- Design the plate from which a swivel castor hangs at one corner of a 600 kg rack robot. One left and one right per robot, 2,000 a year.
- Datum: robot centreline (x), wheel axle (y), floor (z).
- Castor: 100 high, swivel at (236, 300), four M8 bolts on a 60 mm square that is turned 45°, because a corner lamp's bracket shares two of them.
- Load: 1.35 kN steady, 2.7 kN at worst.
- Frame walls to weld to: a bulkhead at y 228; a rib under the inner edge, x 146 to 150, top at z 100, ending at y 380; a side rail whose inner face runs from x 316 at y 228 to x 313 at y 315.
- The shell's inside corner is an arc of R126 about (200, 282).
- An electronics tray is held by two M5 screws at (177, 240) and (177, 358).

With three walls around the castor, a flat plate is enough: 8 mm S235, laser cut and welded along bulkhead, rib and rail.

The worst section runs through the swivel and two bolt holes, where about 122 mm of width is left. As a simple span of 165 mm between rib and rail, 2.7 kN gives about 111 N m. Over 122 × 8²/6 = 1,300 mm³ that is 85 MPa, before the bulkhead takes its share.

The outer corner is cut back on a slant and rounded at R20, which keeps it inside the shell. The bolt holes are 9 mm, in the turned square. The two tray holes are tapped M5 after welding, so heat can't spoil the threads. All holes go straight through, so the same plate turned over serves the other side.

CAD program (build123d, mm):

```python
"""Castor deck, as on the +x side. x and y are the robot's; z = 0 is its underside, 100 above the floor."""

import math
from build123d import *

SIDES = (1, -1)
CORNERS = [(a, b) for b in SIDES for a in SIDES]
CLEAR = {3: 3.4, 4: 4.5, 5: 5.5, 6: 6.6, 8: 9, 10: 11}
HALF_W = 340
SIDE_TAPER = 2
SHELL_WALL = 4
RIB_T = 4
WEB_T = 6
RAIL_IN = SHELL_WALL + 2 * WEB_T
RAIL_Y = 315
BULK_Y = 224
BAY_Y = BULK_Y + RIB_T
END_RIB_X = 146
END_RIB_Y = 380
DECK_T = 8
CASTOR_X = 236
CASTOR_Y = 300
CASTOR_BOLT = 30
TRAY_Y = 299
TRAY_SCREWS = (177, 59)


def side_x(y, inset=0):
    return HALF_W - abs(y) * math.tan(math.radians(SIDE_TAPER)) - inset / math.cos(math.radians(SIDE_TAPER))


def castor_place(a, b, z=0):
    """At a castor's pivot, its x pointing out through the corner."""
    return Location((a * CASTOR_X, b * CASTOR_Y, z), math.degrees(math.atan2(b, a)))


def grid(x, y):
    return [(a * x, b * y) for a, b in CORNERS]


def spots(places):
    return [(round(p.position.X, 3), round(p.position.Y, 3)) for p in places]


CASTOR_BOLTS = spots(castor_place(1, 1) * Pos(p) for p in grid(CASTOR_BOLT, CASTOR_BOLT))

with BuildPart() as part:
    with BuildSketch() as outline:
        Polygon((END_RIB_X, BAY_Y), *((side_x(y, RAIL_IN), y) for y in (BAY_Y, RAIL_Y)), (256, 366), (END_RIB_X, END_RIB_Y), align=None)
        fillet([v for v in outline.vertices() if v.X > END_RIB_X and v.Y > RAIL_Y + 1], 20)
        with Locations(*CASTOR_BOLTS):
            Circle(CLEAR[8] / 2, mode=Mode.SUBTRACT)
        with Locations(*((TRAY_SCREWS[0], TRAY_Y + b * TRAY_SCREWS[1]) for b in SIDES)):
            Circle(2.5, mode=Mode.SUBTRACT)
    extrude(amount=DECK_T)

result = part.part
```
